Each side of a small competition robot is a hollow beam made of two channels set open side to open side. We need the piece that closes each end and holds the channels apart.

Take the middle of the opening as datum. The webs' inner faces stand 40 mm apart, and the flanges leave 35.6 mm of height. Each web is 2 mm thick. At 4 mm from its end it has a 3.2 mm hole at mid height and upright slots centred 13 mm above and below.

Teams will bolt their own parts to the end face, so it needs the kit's standard pattern: a 9 mm bearing seat, six M3 clearance holes evenly spaced on a 16 mm circle, one of them straight above the seat, and one more 14 mm above and below.

An end wheel can put 37 N on the beam, 18.6 mm outside the middle of the outer web. Expect collisions and repeated rebuilding. 12,000 a year.

The cap is a spacer first, so its 40 mm width must be right and its threads must survive rebuilding. Aluminium does both. I take flat bar of 40 x 8 mm and saw it every 35 mm. The bar's own edges then set the distance between the webs, and the sawn height leaves 0.6 mm between the flanges.

Three M3 threads enter each edge, at mid height and 13 mm to either side, in the middle of the 8 mm thickness. That puts them 4 mm from the beam's end, in line with the webs' holes. They are tapped 8 mm deep and drilled to 10.5.

At worst the inner web alone holds the beam, and one cap carries the wheel's load across to it. The lever is then 18.6 + 1 + 40 = 59.6 mm, which makes 37 N x 59.6 mm = 2.2 N m. Over outer screws 26 mm apart that is 85 N, which is still little for M3.

The bearing seat and the eight M3 clearance holes go straight through, so one jig can guide their drilling.

CAD program (CadQuery, mm):

```python
"""End cap. x runs from web to web, y is up, and z = 0 lies 4 mm inside the beam's end."""

import math
import cadquery as cq

PITCH, HOLE, SEAT, M3, M3_CORE = 8, 3.2, 9, 3, 2.5
CHANNEL_ROW = 14
CAP_W, CAP_H, CAP_T, CAP_SCREWS, CAP_THREAD, CAP_DRILL = 40, 35, 8, (-13, 0, 13), 8, 10.5


def polar(r, angle):
    return r * math.cos(math.radians(angle)), r * math.sin(math.radians(angle))


CAP_FACE_HOLES = [polar(PITCH, 30 + 60 * k) for k in range(6)] + [(0, way * CHANNEL_ROW) for way in (-1, 1)]

cap = (
    cq.Workplane("XY")
    .box(CAP_W, CAP_H, CAP_T)
    .faces(">Z")
    .workplane()
    .hole(SEAT)
    .pushPoints(CAP_FACE_HOLES)
    .hole(HOLE)
)
for side in ("<X", ">X"):
    cap = (
        cap.faces(side)
        .workplane(origin=(0, 0, 0))
        .pushPoints([(y, 0) for y in CAP_SCREWS])
        .cboreHole(M3_CORE, M3, CAP_THREAD, CAP_DRILL)
    )

result = cap
```
